Each arm of a four-rotor drone starts as a straight round member, 40 mm across to suit its neighbours, between the body and a folding hinge. Measured from its inner end, the body holds it in a 40.2 mm bore for the first 61 to 70 mm, with M3 screws from below at 8 mm and from above at 48 mm; the hinge's socket covers it from 154 mm to a stop at 223 mm, with M3 screws from four sides at 175 and 203 mm, and all these screws must find a thread in it. The rotor lifts with up to 150 N at 615 mm, a bundle of leads needs a clear 33 mm bore between 71 and 157 mm, spray and fertiliser reach the outside, and 4,000 are needed a year.

Bending decides the section. At the upper body screw the moment is at most 150 N x 0.567 m = 85 N m. A 40 x 1.2 mm tube with one hole there has a section modulus of about 1,210 mm³, so it sees 70 MPa. Even tripled at the hole's edge, that stays below the 275 MPa at which 6061-T6 yields.

The bore is 37.6 mm, which leaves the leads their 33 mm. A 1.2 mm wall is too thin to tap, so ten 5 mm holes take M3 rivet nuts. Each hole is countersunk to 6.2 mm, so that the nuts' heads lie below the surface and the tube still slides into both bores.

The tube is sawn to 223 mm and all holes are drilled in one jig, which keeps the body's screws in line with the hinge's. Anodising protects it from fertiliser.

The part in FreeCAD (millimetres):

```python
"""Inner tube."""

import math
import FreeCAD as App
import Part
from FreeCAD import Vector

INNER_D, INNER_WALL, INNER_FROM = 40, 1.2, 93
ROOT_SCREWS = ((101, -1), (141, 1))  # from the centre, below and above: each draws the tube onto the face that lift presses it on
RIVET_D = 5
RIVET_HEAD_D = 5.8
RIVET_SUNK = 0.2
HINGE_X = 334
BLOCK_L = 18
HINGE_SCREWS = (-66, -38)
INNER_L = HINGE_X - BLOCK_L - INNER_FROM


def tan(angle):
    return math.tan(math.radians(angle))


def polar(r, angle):
    return r * math.cos(math.radians(angle)), r * math.sin(math.radians(angle))


def peg(at, way, d, length, draft=0):
    """A round feature from a point along a direction, which narrows by its draft."""
    if draft:
        return Part.makeCone(d / 2, d / 2 - length * tan(draft), length, Vector(*at), Vector(*way))
    return Part.makeCylinder(d / 2, length, Vector(*at), Vector(*way))


def drill(shape, holes):
    """Cuts holes (mouth, direction, diameter, depth) in a shape."""
    return shape.cut([peg(*hole) for hole in holes]).removeSplitter()


INNER_TUBE_HOLES = [
    *[((x - INNER_FROM, 0, side * INNER_D / 2), (0, 0, -side), RIVET_D, 4) for x, side in ROOT_SCREWS],
    *[((HINGE_X + x - INNER_FROM, *polar(INNER_D / 2, a)), (0, *polar(-1, a)), RIVET_D, 4) for a in (0, 90, 180, 270) for x in HINGE_SCREWS]]
RIVET_SINK_D = RIVET_HEAD_D + 2 * RIVET_SUNK


def tube(d, wall, length, holes=()):
    """A length of tube along x, from 0."""
    outer = Part.makeCylinder(d / 2, length, Vector(0, 0, 0), Vector(1, 0, 0))
    bore = Part.makeCylinder(d / 2 - wall, length, Vector(0, 0, 0), Vector(1, 0, 0))
    part = outer.cut(bore)
    if holes:
        part = drill(part, holes)
    return part


sinks = [(at, way, RIVET_SINK_D, 1, 45) for at, way, _, _ in INNER_TUBE_HOLES]

result = tube(INNER_D, INNER_WALL, INNER_L, INNER_TUBE_HOLES + sinks)
Part.show(result)
```
